This flat driver pushes one staple at a time out of a plier stapler. Heights are from the foot of the stapler's nose. The chute is 0.65 mm deep and the next staple waits directly behind it; the first staple's crown is 12.7 mm wide, with its top at 7.3 mm. Up to 6.8 mm the side guides are 13.1 mm apart; above that they are 14.9 mm apart, under a roof at 27.5 mm. Two lever arms, each 1.5 mm thick, 3.6 mm wide together and 6.4 mm high, pass through the chute and push down with 200 N; their lower edge moves from 19.4 mm to 8.4 mm on an arc, while the driver must run straight and end flush with the foot. It has to last 20,000 strokes, and 200,000 are made yearly.

Only one staple may move, so the driver must be thinner than the chute: 0.5 mm leaves 0.15 mm for sliding. Hard spring-steel strip keeps its edge square at that thickness. Punching it in one stroke of a compound die, already hardened, avoids the warping of later heat treatment. It is tumbled and nickel-plated, then baked overnight at about 200 °C, starting within four hours, so that hydrogen from the plating does not crack the hard steel.

The lower part is 12.7 mm wide, to cover the whole crown. Higher up it widens to 14.6 mm, which uses the wider guides and leaves 5.3 mm of metal on either side of the window.

That window, 4 mm by 7.1 mm, surrounds both arms and lets them slide as they swing. Its lower edge is 8.4 mm above the driving edge, matching the arms' lowest position, so the driver finishes flush. Over the full thickness the arms would press there with 200 / (3.0 × 0.5) = 133 MPa, but they end up tilted by 13.6° and bear on its front edge only. Once that has bedded in to a land 0.1 mm wide, the pressure is 200 / (3.0 × 0.1) = 667 MPa, which hard strip, with a yield point above 1,200 MPa, still bears. The outline is symmetrical, so it fits either way round.

The model, in OpenSCAD:

```openscad
/* Blade. Its square edge covers the staple's crown, its window yokes the lever's two arms, and its shoulders run between the wider guides.
The constants' places are from the rivet that the lever turns on, 13.3 mm above the nose's foot; the solid stands with its driving edge on z = 0. */

$fn = 96;

CROWN = 12.7;
NOSE_T = 1.2;
BLADE_T = 0.5;
EDGE_PLAY = 0.1;
FRONT = -47;
FLOOR = -13.3;
SLOT_TOP = 12.6;
SLOT_BOTTOM = -5.2;
FACE_X = FRONT + NOSE_T;
TIP_H = 6.4;
TIP_Z = 9.3;
BLADE_TOP = 13.9;
WINDOW_W = 4;
WINDOW_H = 7.1;
SHOULDER_W = 14.6;
SHOULDER_H = 9;
WINDOW_Z = SLOT_TOP + EDGE_PLAY - WINDOW_H;
TIP_LOW = TIP_Z - TIP_H / 2 - EDGE_PLAY;
FILLET_R = 0.3;

// Degrees about the rivet that bring a point ahead of it down to a height.
function swing(x, z, to) = asin(z / norm([x, z])) - asin(to / norm([x, z]));

DRIVE = -swing(FRONT, SLOT_BOTTOM, TIP_LOW);  // lever's tip down to the end of the slot
STROKE = WINDOW_Z - (TIP_LOW + FACE_X * sin(DRIVE)) / cos(DRIVE);  // the tip bears on the window's lower edge
BLADE_EDGE = FLOOR + STROKE;  // it can come flush with the nose, so the crown is seated a wire's thickness before the lever stops

module outline() {
    difference() {
        union() {
            translate([-CROWN / 2, 0])
                square([CROWN, BLADE_TOP - BLADE_EDGE]);
            translate([-SHOULDER_W / 2, BLADE_TOP - BLADE_EDGE - SHOULDER_H])
                square([SHOULDER_W, SHOULDER_H]);
        }
        translate([-WINDOW_W / 2, WINDOW_Z - BLADE_EDGE])
            square([WINDOW_W, WINDOW_H]);
    }
}

// Rounds the outer corners and the inner ones alike.
module rounded(r) {
    offset(r = r) offset(delta = -r)
        offset(r = -r) offset(delta = r)
            children();
}

module blade() {
    rotate([90, 0, 90])
        linear_extrude(height = BLADE_T, center = true)
            rounded(FILLET_R) outline();
}

blade();
```
